- The fixed contact of a vacuum interrupter. A moving contact of 56 mm diameter meets its face, carries the current and draws the arc when it parts.
- Current: 1250 A continuous, 31.5 kA for 3 s, 80 kA peak.
- The moving contact arrives at about 0.6 m/s and presses with up to 3.1 kN; 10,000 operations.
- A short-circuit arc must be driven round the rim, not left to burn in one spot. The moving contact will be the mirror image, so that both drive it the same way.
- Behind the contact lies a copper seat, 56 mm in diameter, which will be shaped to match the contact. A 12 mm spigot on the axis stands 2 mm out of the seat and centres the contact.
- A vapour shield of 70 mm bore surrounds it.
- High vacuum; the whole interrupter goes through a brazing furnace.
- Needed: 4,500 a year.

Copper carries the current, and chromium keeps the faces from welding and wearing away. The two hardly alloy, so the disc is pressed and sintered from powder, then turned on both faces.

Four slots make the arc move. Each is 3 mm wide, runs 13 mm off centre and leaves through the rim, so the disc becomes four petals round an uncut middle of 23 mm. Current has to run along a petal to reach the arc, and the field of that sideways path pushes the arc round. The slots go through the full 6 mm; a floor left in them would let the current take the straight way.

A dish of 20 mm diameter, 1 mm deep, keeps the centre from touching. The arc therefore starts further out, near the petals. The spigot's recess is 2 mm deep, which leaves 3 mm of metal under the dish. The front rim is rounded to 2 mm, since a sharp edge would concentrate the field across the open gap.

The part in FreeCAD (millimetres):

```python
"""Contact. The face lies on z = 0."""

import math

import FreeCAD as App
import Part
from FreeCAD import Vector

CONTACT_D = 56
CONTACT_T = 6
CONTACT_DISH, CONTACT_SPIGOT, ARC_SLOTS, ARC_SLOT = (20, 1), (12, 2), 4, (3, 13)  # slot: width, offset


def arc_slots(depth):
    """Offset slots bend the current, whose field then drives the arc round the rim."""
    wide, offset = ARC_SLOT
    x0, x1 = offset - wide / 2, offset + wide / 2
    end = Part.Arc(Vector(x0, 0, 0), Vector(offset, -wide / 2, 0), Vector(x1, 0, 0)).toShape()
    sides = Part.makePolygon([
        Vector(x1, 0, 0),
        Vector(x1, CONTACT_D / 2, 0),
        Vector(x0, CONTACT_D / 2, 0),
        Vector(x0, 0, 0),
    ])
    slot = Part.Face(Part.Wire([end] + sides.Edges)).extrude(Vector(0, 0, depth))
    return [slot.rotated(Vector(0, 0, 0), Vector(0, 0, 1), i * 360 / ARC_SLOTS) for i in range(ARC_SLOTS)]


contact = Part.makeCylinder(CONTACT_D / 2, CONTACT_T)
contact = contact.makeFillet(2, [e for e in contact.Edges if abs(e.CenterOfMass.z) < 1e-6])

# Turn the seam into the mouth of a slot, so that it splits no face of the rim
seam = math.degrees(math.acos(ARC_SLOT[1] / (CONTACT_D / 2)))
contact.rotate(Vector(0, 0, 0), Vector(0, 0, 1), seam)

dish = Part.makeCylinder(CONTACT_DISH[0] / 2, CONTACT_DISH[1])
spigot = Part.makeCylinder(CONTACT_SPIGOT[0] / 2, CONTACT_SPIGOT[1], Vector(0, 0, CONTACT_T - CONTACT_SPIGOT[1]))

result = contact.cut([dish, spigot] + arc_slots(CONTACT_T)).removeSplitter()
Part.show(result)
```
